At the tip of a plasma torch this part narrows a 40 A arc and its air, at 4.5 bar, into a cutting jet, and takes a 15 A pilot arc on its inside. Depths count toward the work from the lower face of an insulating ring, 10 mm outside and 7.5 mm in the bore, which must sit centred on it. The electrode is 6 mm across, tapers over its last 1.8 mm to 4 mm, and ends at 8.5 mm. A screwed cap pushes the part up from a face at 2 mm, with a 10.2 mm opening; six 0.8 mm cooling holes on a 13.2 mm circle there must stay open. A ceramic cup ends at 9.5 mm with an 11.6 mm mouth, and the tip should stand out of it. 4,000 a year.

The arc's heat must get away from a tiny orifice, so the part is solid copper. It is round throughout, and I turn it; seat, inside and orifice are cut in one chucking, so they run true to each other.

The orifice is 1.1 mm across and 2 mm long. A 7.5 mm chamber continues the ring's bore and closes in a drill-point cone toward it. That cone passes the electrode's edge at about 0.5 mm, the closest place, where the pilot arc can strike.

A recess 10.1 mm wide and 1 mm deep centres the ring. The flange is 12 mm across, which stays 0.2 mm inside the cooling holes. Below it the 10 mm body passes the cap's opening, then tapers to 4.4 mm at the tip, 12 mm down and 2.5 mm out of the cup.

The part in FreeCAD (millimetres):

```python
"""Nozzle. The insulating ring's lower face lies at z = -32, and the work is toward -z."""

from math import radians, tan

import FreeCAD as App
import Part
from FreeCAD import Vector

DRILL_POINT = 1 / tan(radians(118 / 2))  # the length of a drill's point for each mm of its radius
NOZZLE_SEAT = -32
CAP_SEAT = -34
NOZZLE_TIP = -44
NOZZLE_BORE = 1.1
PLENUM_D = 7.5
THROAT_L = 2


def turned(points):
    """Revolves a half section of (radius, z) about z."""
    corners = [Vector(radius, 0, z) for radius, z in points]
    section = Part.Face(Part.makePolygon(corners + corners[:1]))
    return section.revolve(Vector(0, 0, 0), Vector(0, 0, 1), 360)


r, throat = PLENUM_D / 2, NOZZLE_TIP + THROAT_L
result = turned([(5.05, NOZZLE_SEAT + 1), (6, NOZZLE_SEAT + 1), (6, CAP_SEAT), (5, CAP_SEAT), (5, NOZZLE_TIP + 4), (2.2, NOZZLE_TIP), (NOZZLE_BORE / 2, NOZZLE_TIP),
                 (NOZZLE_BORE / 2, throat), (r, throat + (r - NOZZLE_BORE / 2) * DRILL_POINT), (r, NOZZLE_SEAT), (5.05, NOZZLE_SEAT)])

Part.show(result)
```
